- Fills the slot in the back of a robot arm's plastic hood. It stays on the arm when the hood is lifted straight off, and is there before the hood is lowered.
- Datum: elbow axis, x forward, z above the table.
- Hood: 2.5 mm wall, rim at z = 187.5. Its back lies at x = -58 there, -55 at z = 262, -45 at z = 294 and -32 at z = 311, and turns into a roof at z = 323.5. In plan its corners are rounded, 50 mm at the rim.
- The slot is 47 to 50 mm wide outside and opens inward by 3° a side. In the roof it runs at x = -21.2 into a window over a steel deck, whose top is at z = 321.
- Support: an upright steel leg, rear face at x = -43.5, with M3 nuts at z = 222 and 270, y = 0.
- 200 V cables behind it; no load but handling.
- The mould opens in two halves. 600 a year.

The cover continues the hood's skin, so it takes the same 2.5 mm wall in PC-ABS V0, which also suits the cables behind it. A 0.3 mm gap all round lets the hood slide past.

Edges that only met would show a line of light and could be pushed in. So from z = 204 to 294 a lip, 1.5 mm thick, reaches about 6 mm under the hood on each side, 0.3 mm inside its wall. The lips follow the hood's lean, and the hood comes down over them from above.

The steel leg stands about 9 to 13 mm inside the skin at the screws. Two wells, 7.5 mm across at the bottom, lead down to it and end in 2 mm floors that rest on the leg, so the screws clamp solid plastic and their heads lie well below the skin.

The mould opens along the arm, front to back. The wells and side edges taper that way, and no slide is needed.

CAD program (build123d, mm):

```python
"""Tail cover."""

import functools
import math
from build123d import *

CLEAR = {3: 3.4, 4: 4.5, 5: 5.5, 8: 9}
SHELL = 2
DECK = 321
HOOD_Z, HOOD_WALL = 187.5, 2.5
HOOD_ROWS = [
    (8, 61.5, (59, 262), (51, 294), (48.5, 328), (31, 332.5)),
    (55, 59.5, (57, 258), (54, 270.5), (50.5, 321), (31, 326.5)),
    (105, 54.5, (52.4, 248), (51.5, 252), (48, 306), (30, 310)),
    (150, 47.5, (45.8, 236), (45.6, 238), (42.5, 286.5), (28, 290)),
    (185, 41, (39.6, 226), (39.5, 228), (37.5, 267.5), (25, 270.5)),
    (216, 34.5, (33.5, 216), (33.4, 218), (32, 248), (22, 250.5)),
]
HOOD_TAIL = [(HOOD_Z, 61.5, -58, 50), (262, 59, -55, 48), (294, 51, -45, 37), (305, 44, -40, 31), (311, 33, -32, 21)]  # z, half width, rear, corner
WINDOW_W = 48
WINDOW_FROM = -21.2
HOOD_BLOCK = (62, -30.5)
TAIL_SLOT_W, TAIL_SLOT_DRAFTS, TAIL_GAP = WINDOW_W + 1, (1, 3), 0.3  # it widens downward and inward, in degrees
TAIL_LAP, TAIL_LAP_T = (22, 31, 204, 294), 1.5  # the cover's lips under the hood: from and to across, from and to in height
TAIL_SCREWS, TAIL_WELL_D = [(0, 222), (0, 270)], 7.5
PANEL_LEG_X = -43.5


def outline(points, radius=0):
    """A polygon with its corners rounded; a third number gives a corner its own radius."""
    corners = [Vector(p[0], p[1]) for p in points]
    turn = sum(a.cross(b).Z for a, b in zip(corners, corners[1:] + corners[:1]))
    with BuildSketch(mode=Mode.PRIVATE) as sketch:
        Polygon(*(corners if turn > 0 else corners[::-1]), align=None)
        for point, corner in zip(points, corners):
            if r := (point[2] if len(point) > 2 else radius):
                fillet(sketch.vertices().sort_by_distance(corner)[0], r)
    return sketch.sketch.face()


def oblong(x0, x1, y0, y1, radius=0):
    return outline([(x0, y0), (x1, y0), (x1, y1), (x0, y1)], radius)


def disc(diameter, at=(0, 0)):
    return Face(Wire.make_circle(diameter / 2, Plane(origin=at)))


def prism(faces, start, end, mode=Mode.ADD, plane=Plane.XY):
    faces = faces if isinstance(faces, list) else [faces]
    extrude([plane.offset(start) * face for face in faces], amount=end - start, dir=plane.z_dir, mode=mode)


def tapered(sections, mode=Mode.ADD, plane=Plane.XY, ruled=True):
    """A loft through (face, height) pairs."""
    loft([plane.offset(z) * face for face, z in sections], ruled=ruled, mode=mode)


def rounds(spots, diameter, start, end, mode=Mode.ADD, plane=Plane.XY):
    prism([disc(diameter, spot) for spot in spots], start, end, mode, plane)


def holes(spots, diameter, start, end, plane=Plane.XY):
    rounds(spots, diameter, start, end, Mode.SUBTRACT, plane)


@functools.cache
def hood_tail(wall):
    """The hood's round tail, and the block that forms its roof."""
    joint, ear = HOOD_ROWS[0][0], HOOD_TAIL[2][0]

    def tail(row, front=joint, narrow=0):
        z, half, rear, radius = row
        lean = math.radians(70) * max(z - ear, 0) / (HOOD_TAIL[-1][0] - ear)  # the wall lies down toward the top
        inset = wall * math.cos(lean)
        corner, half = (rear + inset, half - inset, radius - inset), half - inset
        tip = [(front, s * (half - narrow)) for s in (1, -1) if narrow]
        return outline([corner, (joint, half), *tip, (joint, -half), (corner[0], -half, corner[2])]), z - wall * math.sin(lean)

    with BuildPart() as body:
        tapered([tail(row) for row in HOOD_TAIL[:3]])
        tapered([tail(row, joint + 18, 8) for row in HOOD_TAIL[2:]])
        half, rear = HOOD_BLOCK[0] / 2 - wall, HOOD_BLOCK[1] + wall
        tapered([(oblong(rear - 3, joint + 22, -half - 0.3, half + 0.3, 9 - wall), 300),
                 (oblong(rear + 1, joint + 22, -half + 0.1, half - 0.1, 7 - wall), DECK + HOOD_WALL - wall)])
    return body.part


def drawn_back(half_outline, front):
    """A block through the tail, from x = front to the rear, where it is smaller by the draft; half_outline(inset) is its section."""
    rear = HOOD_TAIL[0][2] - 2
    inset = (front - rear) * math.tan(math.radians(TAIL_SLOT_DRAFTS[1]))
    with BuildPart(mode=Mode.PRIVATE) as block:
        tapered([(outline(half + [(-y, z) for y, z in reversed(half)]), x)
                 for half, x in ((half_outline(0), front), (half_outline(inset), rear))], plane=Plane.YZ)
    return block.part


def tail_slot(gap=0, top=DECK + 10):
    """With a gap, it gives the room for the tail cover."""
    def edge(z, inset):
        return TAIL_SLOT_W / 2 - gap - inset + (DECK - z) * math.tan(math.radians(TAIL_SLOT_DRAFTS[0])), z

    return drawn_back(lambda inset: [edge(HOOD_Z - 1, inset), edge(top - inset, inset)], WINDOW_FROM - gap)


def tail_well(spot, wall):
    """Sinks a screw to the steel leg; with a wall, the boss round it."""
    with BuildPart(mode=Mode.PRIVATE) as well:
        tapered([(disc(TAIL_WELL_D + 2 * wall, spot), PANEL_LEG_X - SHELL + wall), (disc(TAIL_WELL_D + 1 + 2 * wall, spot), HOOD_TAIL[0][2])],
                plane=Plane.YZ)
    return well.part


@functools.cache
def tail_cover_body():
    """Flush with the hood, with a lip under each edge of the slot."""
    _, reach, low, high = TAIL_LAP
    lips = drawn_back(lambda inset: [(reach + 1 - inset, low - 1 + inset), (reach + 1 - inset, high + 1 - inset)], WINDOW_FROM - TAIL_GAP)
    with BuildPart() as body:
        add([hood_tail(0) & tail_slot(TAIL_GAP, DECK + HOOD_WALL - 0.1), hood_tail(HOOD_WALL + TAIL_GAP) & lips])
        add([tail_well(spot, 0) for spot in TAIL_SCREWS], mode=Mode.SUBTRACT)
        holes(TAIL_SCREWS, CLEAR[3], PANEL_LEG_X - SHELL, PANEL_LEG_X, Plane.YZ)
    return body.part


@functools.cache
def tail_cover_room():
    root = TAIL_LAP[0]
    with BuildPart() as room:
        add(hood_tail(HOOD_WALL) & tail_slot(0, DECK - 0.1))
        prism([oblong(s * root, s * HOOD_TAIL[0][1], *TAIL_LAP[2:]) for s in (-1, 1)], HOOD_TAIL[0][2], 0, Mode.SUBTRACT, Plane.YZ)
        add(hood_tail(HOOD_WALL + TAIL_GAP + TAIL_LAP_T))
        add([tail_well(spot, SHELL) for spot in TAIL_SCREWS], mode=Mode.SUBTRACT)
    return room.part


with BuildPart() as cover:
    add(tail_cover_body())
    add(tail_cover_room(), mode=Mode.SUBTRACT)

result = cover.part
```
